- Joins a driven farm wheel's rim to its gearbox hub.
- Hub: 152.4 mm pilot, eight M16 studs on a 203.2 mm circle, face 256 mm across.
- Rim: an inner flange with eight M16 studs on a 730 mm circle, turned 22.5° from the hub's. The flange is 680 mm across inside, and the rim round it has an 802 mm bore.
- Hub face and flange face lie in one plane, 90 mm outboard of the tyre's centre.
- Wheel load 14.3 kN, with 4.7 kN sideways at the ground, 605 mm below the axle. Drive torque up to 4.1 kN m.
- Mud, stones and washing.
- 40 a year.

Since both mounting faces lie in one plane, a flat plate will do, with no dishing and so no press tool. It is laser-cut from S355.

Thickness is set by the moment that tries to tilt the wheel: 4.7 × 0.605 + 14.3 × 0.09 = 4.1 kN m. For a plate held at hub and rim I estimate 2.25 × M / (a × t²). With a = 340 mm and t = 12 mm that is about 190 MPa in a hard turn and 60 MPa driving straight. The stress reverses with every revolution, so fatigue life is still to be tested.

The bore is 152.6 mm, so the hub's pilot centres the disc with 0.2 mm of clearance. The bore is masked for painting, since a coat of 0.08 mm would take 0.16 mm of that. The bare steel is greased when the disc is fitted, so that it doesn't rust onto the pilot. All sixteen stud holes are 17.5 mm. The rim has no pilot, so on its studs it can sit 0.75 mm off the disc's centre, which is little for a farm tyre. The outside is 790 mm, which leaves 6 mm of air inside the rim and 30 mm from the outer stud circle to the edge.

The part in build123d (millimetres):

```python
"""Wheel disc."""

import functools
import math
from build123d import *

DISC_T = 12
DISC_D = 790
DISC_HOLE = 17.5
HUB_CIRCLE, HUB_PILOT, RIM_CIRCLE = 203.2, 152.4, 730  # eight-stud hub, ISO 5711
DISC_BORE = HUB_PILOT + 0.2
S355 = "structural steel S355"
SILVER = "#8e949b paint"


def listed(entry, tapped=(), studs=(), fine=None):
    """Puts a piece on the parts list under its function's name. tapped, studs: the diameters that are threads; fine: their pitch, if it isn't the usual one."""
    def mark(function):
        make = functools.cache(function)
        make.folder = function.__name__.removeprefix("make_")
        make.title, make.entry, make.tapped, make.studs = make.folder.replace("_", " ").capitalize(), entry, tapped, studs
        make.fine = fine
        return make
    return mark


def made(material, finish, tapped=()):
    return listed({"material": material, "finish": finish}, tapped)


def circle_of(count, diameter, start=0):
    return [(diameter / 2 * math.cos(a), diameter / 2 * math.sin(a)) for a in (math.radians(start + 360 * k / count) for k in range(count))]


def sized(points, size):
    return [(*p, size) for p in points]


def by_size(holes):
    return [(d, [h[:2] for h in holes if h[2] == d]) for d in sorted({h[2] for h in holes})]


def outline(points):
    with BuildSketch() as sketch:
        Polygon(*[p[:2] for p in points], align=None)
        for radius in sorted({p[2] for p in points if len(p) == 3}):
            corners = sketch.vertices()
            fillet([min(corners, key=lambda c: math.dist((c.X, c.Y), p[:2])) for p in points if p[2:] == (radius,)], radius)
    return sketch.sketch


def turned(profile, holes=()):
    """A round piece about z from its (radius, z) outline. holes: (x, y, diameter), right through."""
    section = outline(profile)
    with BuildPart() as part:
        with BuildSketch(Plane.XZ):
            add(section)
        revolve(axis=Axis.Z)
        for d, centres in by_size(holes):
            with Locations(*centres):
                Cylinder(d / 2, 2000, mode=Mode.SUBTRACT)
    return part.part


@made(S355, SILVER)
def make_wheel_disc():
    holes = sized(circle_of(8, HUB_CIRCLE) + circle_of(8, RIM_CIRCLE, 22.5), DISC_HOLE)
    return turned([(DISC_BORE / 2, 0), (DISC_D / 2, 0), (DISC_D / 2, DISC_T), (DISC_BORE / 2, DISC_T)], holes)


result = make_wheel_disc()
```
